The power cable of a robot welding torch plugs on here. The piece takes the current into a copper strap and leads the wire on to the feed rolls. Datum: the strap's rear face, on the wire's axis.

- Cable socket: slit, clamps on a diameter of 11 mm over 27.5 mm. Its bolt crosses a groove 5.5 to 7.5 mm from the plug's end, 9.6 mm at the root.
- Strap: copper, 4 mm thick, with a 9 mm hole. A reamed 9 mm hole in the insulating frame continues it, to 16 mm ahead of the datum.
- From the front, a plastic wire guide with an M6 thread 8 mm long screws in and seats on a face 14 mm ahead of the datum.
- The cable's wire liner needs a 5 mm passage up to that guide.
- An arm over the strap swings up and back when it opens. At rest its rear end stands level with the datum, 9 mm above the axis.
- Current 250 A at 70% duty; the cable pulls back with 100 N and hangs its weight on the piece.
- 400 a year.

Everything here lies on one axis, so the piece is turned from brass C360, which cuts freely, conducts well enough and takes silver braze. Nickel plating keeps the plug's contact clean.

The collar behind the strap is 7 mm long and is brazed to it over about 140 mm². It is milled from a 20 mm round to a 15 mm square, so its top stays 1.5 mm below the arm's end.

A pilot of 8.95 mm runs 14 mm forward, through the strap and 10 mm into the frame. The cable's weight then goes into the frame instead of bending the strap.

The 5 mm bore for the liner is also the core size of M6, so one drill serves both. The thread runs from 4.5 mm to the front face. At the bolt groove, π/4 x (9.6² - 5²) = 53 mm² is left, which gives 209 / 53 = 4 A/mm².

The part in build123d (millimetres):

```python
"""Inlet stub."""

from build123d import *

BREAK, LEAD = 0.3, 0.5  # broken edge, lead-in chamfer
RUN = 0.05
RUN_OUT = 1.5
STUB_D = 11
STUB_L = 27.5
STUB_GROOVE = (5.5, 7.5, 9.6)
COLLAR_AF = 15
COLLAR_D = 20
COLLAR_L = 7
STUB_PILOT_D, STUB_PILOT_L, STUB_BORE = 9, 14, 5  # the conduit's liner runs through the bore up to the inlet guide
INLET_THREAD = 6
INLET_THREAD_L = 8


def half_section(axis, *corners):
    """The sketch of a turned piece from corners (station, diameter) or (station, diameter, chamfer)."""
    spots, points = [Vector(c[0], c[1] / 2) for c in corners], []
    for k, corner in enumerate(corners):
        beside = (spots[k - 1], spots[(k + 1) % len(spots)])
        points += [spots[k] + (other - spots[k]).normalized() * corner[2] for other in beside] if len(corner) > 2 else [spots[k]]
    return {"X": Plane.XY, "Y": Plane.YZ, "Z": Plane.ZX}[axis] * Face(Wire.make_polygon(points))


OUT = 60  # a cut this long leaves any piece
STUB_REAR, STUB_TAP = -COLLAR_L - STUB_L, STUB_PILOT_L - INLET_THREAD_L - RUN_OUT

# the plug of the coaxial power cable, whose slit socket is screwed tight on it, with its bolt in the groove; it is brazed into the strap, and its pilot carries the cable's weight into the frame
groove_from, groove_to, groove_d, pilot = STUB_REAR + STUB_GROOVE[0], STUB_REAR + STUB_GROOVE[1], STUB_GROOVE[2], STUB_PILOT_D - RUN
with BuildPart() as part:
    revolve(half_section("X", (STUB_REAR, STUB_BORE, 1), (STUB_REAR, STUB_D, 1), (groove_from, STUB_D), (groove_from, groove_d), (groove_to, groove_d), (groove_to, STUB_D),
                         (-COLLAR_L, STUB_D), (-COLLAR_L, COLLAR_D, BREAK), (0, COLLAR_D), (0, pilot), (STUB_PILOT_L, pilot, LEAD), (STUB_PILOT_L, INLET_THREAD),
                         (STUB_TAP, INLET_THREAD), (STUB_TAP, STUB_BORE)), Axis.X)
    with BuildSketch(Plane.YZ):
        Rectangle(COLLAR_AF, COLLAR_AF)
    extrude(amount=OUT, both=True, mode=Mode.INTERSECT)

result = part.part
```
